The front of a flush panelboard comes off as one unit: trim, door and, 31 mm behind the trim, a cover plate over the breakers. We need the piece that ties trim to plate at the top and bottom of the door's recess. It also forms the recess's end wall and the ledge for the door's short edge.

From the middle of the front, with z = 0 at the trim's back:

- Trim: its opening ends at y = 320.
- Door, shut: ends at y = 319 and lies on the ledge at z = 0.
- Recess: end wall at y = 315.5, between side walls at x = ±119.5.
- Cover plate: face at z = -31, M4 threads at x = ±87, y = 303. The screws go in from the front.

The plate is fixed to the cabinet and carries trim and door through these pieces. They weigh some 5 kg by estimate: 49 N on four screws. The joint must also earth the trim. Two a panel, so 4,000 a year, for indoor use.

Three faces are wanted at two depths: a ledge under the trim, a wall, and a foot on the cover plate. A strip with two bends gives all three, so I laser cut and bend 1.5 mm DC01. It is spot welded to the trim, then powder coated, with bare spots at the screws for the earth path.

The ledge flange is 18.5 mm wide: 14 mm lies behind the trim for welding, and 4.5 mm shows, of which the door covers 3.5 mm.

The wall is exactly 31 mm deep, so the foot lies flat on the plate and the screws don't bend it. The foot turns into the recess, where a screwdriver reaches it straight from the front. It is 19.5 mm wide, with the holes 7 mm from its edge. They measure 5.5 mm for M4 screws, which lets the welded trim shift by 0.75 mm any way to find its threads.

A length of 238 mm leaves 0.5 mm to each side wall. Shared evenly, the weight puts 49 / 4 = 12 N on each screw.

The part in FreeCAD (millimetres):

```python
"""End frame, as it lies at the top: y = 0 is the recess's end wall, 315.5 from the middle of the front; z = 0 is the trim's back."""

import FreeCAD as App
import Part
from FreeCAD import Vector
from math import cos, radians

SHEET = 1.5
SIDES = (-1, 1)
CLEAR = {3: 3.4, 4: 4.5, 5: 5.5, 6: 6.6, 8: 9}  # clearance holes, ISO 273

BOX_D = 115
RECESS_W, RECESS_L = 239, 631
FRAME_FLANGE = 18.5
FRAME_LIP = 19.5
TRIM_SCREW_X, TRIM_SCREW_Y = 87, 303
FRONT_Z = 84  # face of the cover plate; like BOX_D, the trim's back, it is measured from the cabinet's back


def outline(x, *corners):
    """A polygon in the YZ plane at x; a right-angled corner (y, z, r) is rounded, the last one is sharp."""
    points = [Vector(x, c[0], c[1]) for c in corners]
    edges = []
    start = points[-1]
    for i, corner in enumerate(corners):
        p = points[i]
        if len(corner) == 3:
            r = corner[2]
            before = (points[i - 1] - p).normalize() * r
            after = (points[(i + 1) % len(points)] - p).normalize() * r
            middle = p + (before + after) * (1 - cos(radians(45)))
            edges.append(Part.LineSegment(start, p + before).toShape())
            edges.append(Part.Arc(p + before, middle, p + after).toShape())
            start = p + after
        else:
            edges.append(Part.LineSegment(start, p).toShape())
            start = p
    return Part.Face(Part.Wire(edges))


lip = FRONT_Z - BOX_D
width = RECESS_W - 1
inside, outside = SHEET, 2 * SHEET  # bend radii

profile = outline(
    -width / 2,
    (FRAME_FLANGE, 0),
    (0, 0, outside),
    (0, lip + SHEET, inside),
    (-FRAME_LIP, lip + SHEET),
    (-FRAME_LIP, lip),
    (SHEET, lip, outside),
    (SHEET, -SHEET, inside),
    (FRAME_FLANGE, -SHEET),
)
frame = profile.extrude(Vector(width, 0, 0))

for i in SIDES:
    base = Vector(i * TRIM_SCREW_X, TRIM_SCREW_Y - RECESS_L / 2, lip - 1)
    frame = frame.cut(Part.makeCylinder(CLEAR[5] / 2, SHEET + 2, base))

result = frame
Part.show(result)
```
